Rotor shake blurs a drone's video, so the camera unit hangs from the body on four of these.
- Each joins two horizontal ABS plates, 1.2 mm thick, both with a 6.6 mm hole on the damper's axis. Taking the lower plate's top as zero, the upper plate's underside is at 14.8 mm.
- A rim on the lower plate leaves a width of 14.2 mm round the axis for the first 4.8 mm. At one of the four, a screw boss 4.3 mm high comes within 6.5 mm of the axis. Under the lower plate, a housing's wall comes within 4.6 mm of another's axis.
- The four carry about 45 g, hanging from the upper plate, and 3 g in a hard landing. They stand front, rear, left and right, each about 15 mm from their middle, and the camera hangs 36 mm ahead of that middle.
- The rotors shake at 67 Hz in hover and up to 88 Hz. The unit's own bounce should lie well under that.
- A few degrees of droop do no harm, since the camera's drive corrects them.
- They are fitted by hand, without screws or glue, from 0 to 35 °C. We need 120,000 a year.

To bounce near 28 Hz, 45 g needs 0.045 x (2π x 28)² = 1,400 N/m, or 0.35 N/mm from each damper. A solid rubber post of this size would be far too stiff. I take a hollow barrel 12 mm across with a 0.7 mm wall, in silicone of 30 Shore A, which keeps its softness in the cold. I estimate that this gives the rate; it has to be measured. The sum also takes the weight to hang in the middle of the four. It hangs ahead, so the unit pitches as it bounces, and the faster of its two motions lies above 28 Hz. That has to be measured on the whole unit, and it too must lie well under 67 Hz: at 67/√2 = 47 Hz the dampers no longer cut the shake in hover. If it comes near that, the shoulders must be made thinner. The unit then droops more, so the droop has to be measured too: with all the weight at the camera it would already be 0.44 x 36/(2 x 0.35 x 15²) = 0.1 rad, or 6°.

Flat shoulders do much of the flexing. A raised seat, 7.8 mm across and 1 mm high, holds each shoulder off its plate so that it is free to move.

At both ends a 6.6 mm neck fills the plate's hole, and a 9.2 mm head behind it overlaps the edge by 1.3 mm. The head tapers, but at 1.5 mm long it gives fingers nothing to grasp through the hole, so blunt tweezers grip it by the bore's edge and pull it through. In a 3 g landing the four together carry 1.3 N. They don't share it evenly: with all the weight at the camera, the front one would take 1.3/4 + 1.3 x 36 x 15/(2 x 15²) = 1.9 N. A pull test has to show that one head holds this. A 4 mm bore lets the head fold during fitting. The core that forms the barrel's inside is 10.6 mm across, so the bore must stretch to 2.65 times its width to come off it. Silicone this soft can do that, with air blown in to help.

The part in build123d (millimetres):

```python
"""Damper."""

from build123d import *

WALL = 1.2
TRAY_Z = 80
PLATE_Z = 64
DAMPER_D, DAMPER_NECK, DAMPER_FLANGE, DAMPER_BORE = 12, 6.6, 9.2, 4
DAMPER_WALL, DAMPER_SEAT = 0.7, (7.8, 1)  # silicone of 30 Shore A; the seats hold its flat shoulders off the plates, so that they flex: 0.35 N/mm


def damper_bore():
    free, lift = TRAY_Z - PLATE_Z - WALL, DAMPER_SEAT[1] + DAMPER_WALL
    with BuildPart() as bore:
        with BuildSketch(Plane.XZ) as outline:
            end = [(DAMPER_D / 2 - DAMPER_WALL, lift), (DAMPER_BORE / 2, lift), (DAMPER_BORE / 2, -WALL - 1.5), (0, -WALL - 1.5)]
            Polygon(*end, *[(r, free - z) for r, z in reversed(end)], align=None)
            fillet(outline.vertices().group_by(Axis.X)[-1], 1.3 - DAMPER_WALL)
        revolve(axis=Axis.Z)
    return bore.part


free, neck, flange, seat, lift = TRAY_Z - PLATE_Z - WALL, DAMPER_NECK / 2, DAMPER_FLANGE / 2, DAMPER_SEAT[0] / 2, DAMPER_SEAT[1]
with BuildPart() as damper:
    with BuildSketch(Plane.XZ) as outline:
        end = [(DAMPER_D / 2, lift), (seat, lift), (seat, 0), (neck, 0), (neck, -WALL), (flange, -WALL), (flange, -WALL - 0.6), (neck, -WALL - 1.5), (0, -WALL - 1.5)]
        Polygon(*end, *[(r, free - z) for r, z in reversed(end)], align=None)
        fillet(outline.vertices().group_by(Axis.X)[-1], 1.3)
    revolve(axis=Axis.Z)
    add(damper_bore(), mode=Mode.SUBTRACT)

result = damper.part
```
